Design the round panel that forms the top of a dining table, seen from above as dark timber and finished to 1,200 mm across by a 2 mm band glued round its rim. It rests on a cross of 62 mm wide arms, each reaching 352 mm from its centre, and is held by four M8 bolts on a 240 mm radius from its centre, 90 degrees apart, which reach 18 mm above its underside into bought inserts 20 mm long with a 13 mm outer thread, and each pulls with 1.9 kN. It takes 1,000 N in the middle, must stay flat between 30% and 65% humidity, and has to weigh at least 24 kg, since its weight keeps the table from tipping; 150 a year are wanted, with no special tooling.

Weight and flatness both point to MDF with oak veneer on both faces. It hardly moves with humidity, and the equal faces keep it balanced, where a solid oak top this wide would move by about 14 mm.

The band fixes the diameter at 1,196 mm, which fits a standard 1,220 mm sheet. At 29 mm thick and 750 kg/m³ the panel weighs 24.4 kg; 25 mm board would give only 21 kg.

The board is bought veneered. The router bores the four insert holes and cuts the outline in one set-up, through all layers, so core and veneers end flush and the holes are true to the rim.

The holes are 11.5 mm across, so the insert's thread bites 0.75 mm a side. They are 22 mm deep, which clears the 20 mm insert and leaves 7 mm under the visible face. How well the inserts hold 1.9 kN in this board is still to be proved on an offcut.

CAD program (FreeCAD, mm):

```python
"""Top panel. Cut and bored through core and veneers at once, so that all layers end flush."""

import math

import FreeCAD as App
import Part
from FreeCAD import Vector

LEG_ANGLES = (45, 135, 225, 315)
TOP_D = 1200
TOP_T = 29  # stock board: MDF with 0.6 oak veneer on both faces
BAND_T = 2
PANEL_D = TOP_D - 2 * BAND_T
BOLT_R = 240  # from the centre
INSERT_PILOT = 11.5
INSERT_DEPTH = 22

pilots = []
for angle in LEG_ANGLES:
    a = math.radians(angle)
    pos = Vector(BOLT_R * math.cos(a), BOLT_R * math.sin(a), 0)
    pilots.append(Part.makeCylinder(INSERT_PILOT / 2, INSERT_DEPTH, pos))

panel = Part.makeCylinder(PANEL_D / 2, TOP_T).cut(pilots)

result = panel
Part.show(result)
```
